The housing at a robot's elbow joins two drives and encloses gears in grease. It rides on the end of an 870 mm arm, so its mass counts.

Datum: elbow axis y; x forward. The forearm's axis runs along x, 170 mm higher.
- Elbow reducer: 186 mm body, twelve M8 on 204 mm, face at y = 148. Peak 3,000 N m.
- Its motor, opposite: 110 mm pilot, four M8 on 145 mm, face at y = 92.
- Forearm reducer: 188 mm body, eight M8 on 205 mm, face at x = 155. Peak 650 N m. It already carries a 156 mm gear, which the housing must pass over.
- Rear plate at x = 82, with two 6 mm dowels on a 180 mm circle and eight M6, four of which also hold its outer motors. It carries motors whose 64 mm pinions reach in 106 mm to either side of the forearm's axis. One drives the gear above, the other a second 156 mm gear at x = 86 to 102, which goes in from the rear.
- Hood over these motors: three M5 at x = 82, 116 to 118 mm above the forearm's axis.
- Harness bracket under the elbow, at y = 92: two M6, 40 mm apart, 101 mm from the elbow axis and 20° behind straight down.
- 40 a year; 5 to 40 °C.

Two drives at right angles and a grease-tight room make a shape that would take much milling from solid. I cast it in sand, in A356 ordered in T6. Two cores form the gear room and the elbow reducer's room. Walls have draft, and every seat has stock for machining from four sides.

The gear room is bored 162 mm, so the housing slides over the 156 mm gear with 3 mm all round. Beside it two 72 mm bores give the pinions 4 mm.

The elbow reducer and its motor sit on opposite faces of one cheek, 56 mm apart, on a common axis. At peak each of its twelve screws takes 3,000 / (0.102 × 12) = 2.5 kN by friction. At a friction of 0.15 that takes 2.45 / 0.15 = 16.3 kN of preload. In aluminium this needs long threads, so they are 18 mm deep, and the screws fill 15 mm of them, nearly twice the diameter.

Two reamed holes place the rear plate, and grease ports open on the motor side.

CAD program (build123d, mm):

```python
"""Elbow."""

import math
from functools import cache
from types import SimpleNamespace as Sizes
from build123d import *

ELBOW_Z = 170
DRAFT, STOCK, LEAD = 1.5, 4, 0.8
FIT = 0.1
SNUG = 0.01
MARK = (4, 3)
J3_MOTOR_Y = 92
J3_SEAT = 196
BRACKET_TURN = -20
BRACKET_W = 76
BRACKET_SCREWS = [(101, -20), (101, 20)]
CASE_REAR = 82
CASE_FLOOR = 124
J4_SEAT = 196
PLATE_SCREWS = [(side * 34, up * 83) for side in (-1, 1) for up in (-1, 1)]
HOOD_SCREWS = [(-62, 116), (0, 118), (62, 116)]
MEDIUM = Sizes(name="Medium", size=130, af=128, corner=165, circle=145, bolt=8, pilot=110, flange=18, frame=122, tie=5, ties=123, shaft=22, reach=48, key=(6, 6, 36), end_thread=(8, 19),
               bearing="6205", seal=40, stator=108, gap=68, stack=70, winding=12, brake=86, brake_l=33, brake_screw=4, cap=110, torque=12, holds=20, rpm=4200, amps=22, wire=2.8, cable=12, grams=(3300, 1500, 1250))
SMALL = Sizes(name="Small", size=90, af=86, corner=116, circle=100, bolt=6, pilot=70, flange=14, frame=94, tie=4, ties=82, shaft=14, reach=46, key=(5, 5, 36), end_thread=(5, 12.5),
              bearing="6003", seal=28, stator=72, gap=46, stack=48, winding=9, brake=56, brake_l=24, brake_screw=3, cap=72, torque=4, holds=5, rpm=5000, amps=9, wire=2.2, cable=9, grams=(950, 430, 380))
R3 = Sizes(name="J3", od=221, body=186, carrier=160, length=80, flange=(28, 48), case=(204, 8, 12), out=(120, 10, 12), pin=(10, 30), through=False, spigot=0, hub=38, bore=0, stub=(10, 97), ratio=121, rated=1220, kg=14)
R4 = Sizes(name="J4", od=222, body=188, carrier=160, length=66, flange=(20, 41), case=(205, 8, 8), out=(118, 10, 6), pin=None, through=True, spigot=70, hub=45, bore=30, stub=(4, 91), ratio=32.54, rated=490, kg=12)
MODULE = 2
J4_WHEEL = Sizes(teeth=76, width=16, hub=0, hub_d=0, bore=R4.hub, key=(6, 6, 14))
J4_PINION = Sizes(teeth=30, width=18, hub=32, hub_d=28, bore=SMALL.shaft, key=SMALL.key)
WRIST_CENTRES = MODULE * (J4_WHEEL.teeth + J4_PINION.teeth) / 2
WHEEL_ROOM = 162
THREAD = {3: (0.5, 3.4, 6.5), 4: (0.7, 4.5, 8), 5: (0.8, 5.5, 10), 6: (1, 6.6, 11), 8: (1.25, 9, 15), 10: (1.5, 11, 18), 12: (1.75, 13.5, 20), 16: (2, 17.5, 26), 20: (2.5, 22, 33)}
GREASE_PLUG = (6, 8)
PLATE_DOWEL = (6, 20)
CUT = Mode.SUBTRACT


def at(origin, z=(0, 0, 1), x=None):
    """A place whose z points along z."""
    return Plane(origin, x_dir=x or ((1, 0, 0) if abs(z[0]) < 0.9 else (0, 1, 0)), z_dir=z).location


def polar(r, angle):
    return r * math.cos(math.radians(angle)), r * math.sin(math.radians(angle))


def circle(d, count, start=0.0):
    return [Pos(*polar(d / 2, start + 360 * k / count)) for k in range(count)]


def spots(points):
    return [Pos(*p) for p in points]


def on(place, pattern):
    return [place * p for p in pattern]


def rod(d, z0, z1, place=Pos()):
    return place * Solid.make_cylinder(d / 2, abs(z1 - z0), Plane((0, 0, min(z0, z1))))


def cone(d0, d1, z0, z1, place=Pos()):
    return place * Solid.make_cone(d0 / 2, d1 / 2, abs(z1 - z0), Plane((0, 0, z0), z_dir=(0, 0, z1 - z0)))


def block(x0, x1, y0, y1, z0, z1, r=0):
    solid = Solid.make_box(x1 - x0, y1 - y0, z1 - z0, Plane((x0, y0, z0)))
    return solid.fillet(r, solid.edges()) if r else solid


def profile(corners):
    return Face(Wire.make_polygon([(r, 0, z) for r, z in corners]))


def seat(place, face, *steps, over=14):
    """A machined seat: a spot face of that diameter at the place, then bores (diameter, depth), the first with a lead-in."""
    return Sizes(place=place, face=face, steps=steps, over=over)


def cut_seats(*seats):
    for s in seats:
        corners, top = [(0, s.over), (s.face / 2, s.over), (s.face / 2, 0)], 0
        for k, (d, depth) in enumerate(s.steps):
            corners += [(d / 2 + LEAD, 0), (d / 2, -LEAD)] if k == 0 else [(d / 2, -top)]
            corners.append((d / 2, -depth))
            top = depth
        add(s.place * Solid.revolve(profile(corners + [(0, -top)]), 360, Axis.Z), mode=CUT)


def drill(places, d, depth, over=0):
    add([rod(d, over, -depth, p) for p in places], mode=CUT)


def tap(places, m, depth, through=False):
    """Tapped holes; a blind one is drilled two pitches deeper than its thread."""
    pitch = THREAD[m][0]
    drill(places, m, depth)
    if not through:
        drill(places, round(m - pitch + 0.01, 1), depth + 2 * pitch)


def pointed(places, d, depth, over=0):
    """Blind holes that end in the drill's point."""
    drill(places, d, depth, over)
    add([cone(d, 0, -depth, -depth - 0.3 * d, p) for p in places], mode=CUT)


def ream(places, d, depth):
    """Blind reamed holes; the drill goes a little deeper."""
    drill(places, d, depth)
    drill(places, round(d - 0.2, 1), depth + 1)


def grease_ports(places, depth):
    """Inlets and outlets, tapped for their plugs or unions."""
    tap(places, GREASE_PLUG[0], GREASE_PLUG[1] + 6)
    drill(places, GREASE_PLUG[0] - THREAD[GREASE_PLUG[0]][0], depth)


def zero_marks(*places):
    """An axis stands at zero when the marks on its two links are in line."""
    pointed(places, *MARK, over=MARK[1])


def slab(outline, height, edge, draft=DRAFT):
    """A cast pad: the outline raised along its normal with draft, its top edge rounded."""
    solid = Solid.extrude_taper(outline, outline.normal_at() * height, draft)
    return solid.fillet(edge, solid.faces().sort_by(Axis(outline.center(), outline.normal_at()))[-1].edges())


def gables(x0, x1, mid, reach, plane=Plane.XY):
    """What lies between two end faces that lean in from the parting at mid by 1.1 degrees of draft."""
    lean = reach * math.tan(math.radians(1.1))
    corners = [(x0, mid), (x0 + lean, mid - reach), (x1 - lean, mid - reach), (x1, mid), (x1 - lean, mid + reach), (x0 + lean, mid + reach)]
    return plane.location * Solid.extrude(Face(Wire.make_polygon([(x, -400, z) for x, z in corners])), (0, 800, 0))


def oblong(w, h, r, place=Pos()):
    face = Face.make_rect(w, h)
    return place * face.fillet_2d(r, face.vertices())


LEFT = (0, 1, 0)
RIGHT = (0, -1, 0)
AHEAD = (1, 0, 0)
BACK = (-1, 0, 0)
DOWN = (0, 0, -1)


def case_bolts(r):
    return circle(r.case[0], r.case[2], 180 / r.case[2])


def motor_bolts(m):
    return circle(m.circle, 4, 45)


def pilot_depth(r):
    return r.length - r.flange[1] + 2


J4_FACE = at((J4_SEAT - R4.flange[1], 0, ELBOW_Z), AHEAD, LEFT)
CASE_BACK = at((CASE_REAR, 0, ELBOW_Z), BACK, LEFT)
J3_FACE = at((0, J3_SEAT - R3.flange[1], 0), LEFT)
J3_MOTOR = at((0, J3_MOTOR_Y, 0), LEFT, DOWN)
ELBOW_PARTING, ELBOW_R, ELBOW_Y = CASE_REAR - STOCK, 116, (86, 154)
ELBOW_ROWS = [(ELBOW_PARTING, 326, 286, 112), (112, 320, 280, 112), (140, 300, 266, 114), (J4_FACE.position.X + STOCK, 262, 244, 116)]  # x, width, height, corner
ELBOW_SEATS = Sizes(
    j4=seat(J4_FACE, 300, (R4.body + FIT, pilot_depth(R4) + 1), (WHEEL_ROOM, 36)),
    gears=[seat(CASE_BACK * Pos(y, 0), d + 2, (d, depth), over=1) for y, d, depth in ((0, WHEEL_ROOM, 24), *((side * WRIST_CENTRES, 72, CASE_FLOOR - CASE_REAR) for side in (-1, 1)))],
    j3=seat(J3_FACE, R3.od + 6, (R3.body + FIT, pilot_depth(R3)), over=20),
    j3_motor=seat(J3_MOTOR * Rot(180, 0, 0), MEDIUM.pilot + 10, (MEDIUM.pilot + FIT, 26), over=8))
J3_PAD = oblong(MEDIUM.size + 5, MEDIUM.size + 5, 17, J3_MOTOR * Rot(180, 0, 0))
J3_PORTS = [at((x, ELBOW_Y[0], z), RIGHT) for x, z in (polar(80, 180), polar(80, 270))]
BRACKET = at((0, J3_MOTOR_Y, 0), RIGHT, DOWN) * Rot(0, 0, BRACKET_TURN)
BRACKET_PAD = oblong(60, BRACKET_W + 10, 10, BRACKET * Pos(118, 0))
WRIST_MOTORS, PLATE_DOWELS = spots([(WRIST_CENTRES, 0), (-WRIST_CENTRES, 0), (0, 0)]), circle(180, 2, 90)
WING_BOLTS = [p for motor in WRIST_MOTORS for p in on(motor, motor_bolts(SMALL)) if abs(p.position.X) > WRIST_CENTRES]
ELBOW_CLEAR = [(-170, -292), (ELBOW_Y[0] - 1, -292), (ELBOW_Y[0] - 1, ELBOW_R + 3 - ELBOW_Z), (170, ELBOW_R + 3 - ELBOW_Z), (170, 150), (-170, 150)]  # what is faced at the rear: y, and the height from the forearm's axis


@cache
def elbow_skin():
    with BuildSketch(Plane.XZ.offset(-ELBOW_Y[1])) as cheek:
        with BuildLine():
            Polyline(polar(ELBOW_R, 91.5), (ELBOW_PARTING, ELBOW_R + 2), (138, ELBOW_R), (134, 20), (100, -92), (ELBOW_PARTING, -ELBOW_R - 2), polar(ELBOW_R, -91.5))
            ThreePointArc(polar(ELBOW_R, -91.5), (-ELBOW_R, 0), polar(ELBOW_R, 91.5))
        make_face()
    middle, half = sum(ELBOW_Y) / 2, (ELBOW_Y[1] - ELBOW_Y[0]) / 2
    with BuildPart() as elbow:
        extrude(cheek.sketch, 2 * half, dir=RIGHT)
        add(gables(middle - half, middle + half, ELBOW_PARTING, 220, Plane((0, 0, 0), x_dir=LEFT, z_dir=AHEAD)), mode=Mode.INTERSECT)
        loft([oblong(w, h, r, at((x, 0, ELBOW_Z), AHEAD, LEFT)) for x, w, h, r in ELBOW_ROWS])
        guard = [(-70, 60), (-30, -40), (40, -ELBOW_R), (ELBOW_Y[0] + 14, -ELBOW_R), (ELBOW_Y[0] + 14, 60)]
        add(slab(Face(Wire.make_polygon([(ELBOW_PARTING, y, z) for y, z in guard])), 21, 8))
        add(cone(R4.body - 6, R4.body - 12, STOCK + 1, STOCK - pilot_depth(R4), J4_FACE), mode=CUT)
    return elbow.part


@cache
def elbow_room():
    # The gear case's room and the J3 reducer's, as cored
    with BuildPart() as room:
        add([block(100, 120, 96, 128, 10, ELBOW_Z, 9), slab(oblong(280, 240, 96, at((102, 0, ELBOW_Z), AHEAD, LEFT)), 20, 8)])
        for y, d, depth in ((0, 154, CASE_FLOOR - CASE_REAR - 10), *((side * WRIST_CENTRES, 64, CASE_FLOOR - CASE_REAR - STOCK) for side in (-1, 1))):
            add([cone(d, d - 4, STOCK, z, CASE_BACK * Pos(y, 0)) for z in (-depth, STOCK + 30)])
    return [room.part, rod(R3.body - 8, STOCK - pilot_depth(R3), 50, J3_FACE) + rod(MEDIUM.pilot - 8, -50, 40, J3_MOTOR)]


with BuildPart() as elbow:
    add(elbow_skin())
    add(elbow_room(), mode=CUT)
    extrude(Face(Wire.make_polygon([(CASE_REAR, y, ELBOW_Z + z) for y, z in ELBOW_CLEAR])), STOCK + 1, dir=BACK, mode=CUT)
    cut_seats(ELBOW_SEATS.j4, *ELBOW_SEATS.gears, ELBOW_SEATS.j3, ELBOW_SEATS.j3_motor)
    for pad in (J3_PAD, BRACKET_PAD):
        extrude(pad, 8, mode=CUT)
    tap(on(J4_FACE, case_bolts(R4)), R4.case[1], 17)
    tap(on(J3_FACE, case_bolts(R3)), R3.case[1], 18)
    tap(on(J3_MOTOR * Rot(180, 0, 0), motor_bolts(MEDIUM)), MEDIUM.bolt, 15)
    tap(on(CASE_BACK, spots(PLATE_SCREWS) + WING_BOLTS), 6, 14)
    ream(on(CASE_BACK, PLATE_DOWELS), PLATE_DOWEL[0] - SNUG, PLATE_DOWEL[1] / 2)
    tap(on(BRACKET, spots(BRACKET_SCREWS)), 6, 12)
    tap(on(Pos(CASE_REAR, 0, ELBOW_Z) * at((0, 0, 0), BACK, RIGHT), spots(HOOD_SCREWS)), 5, 13)
    grease_ports(J3_PORTS, 30)
    zero_marks(at((0, 136, -ELBOW_R), DOWN), J4_FACE * Pos(0, R4.od / 2 + 5))

result = elbow.part
```
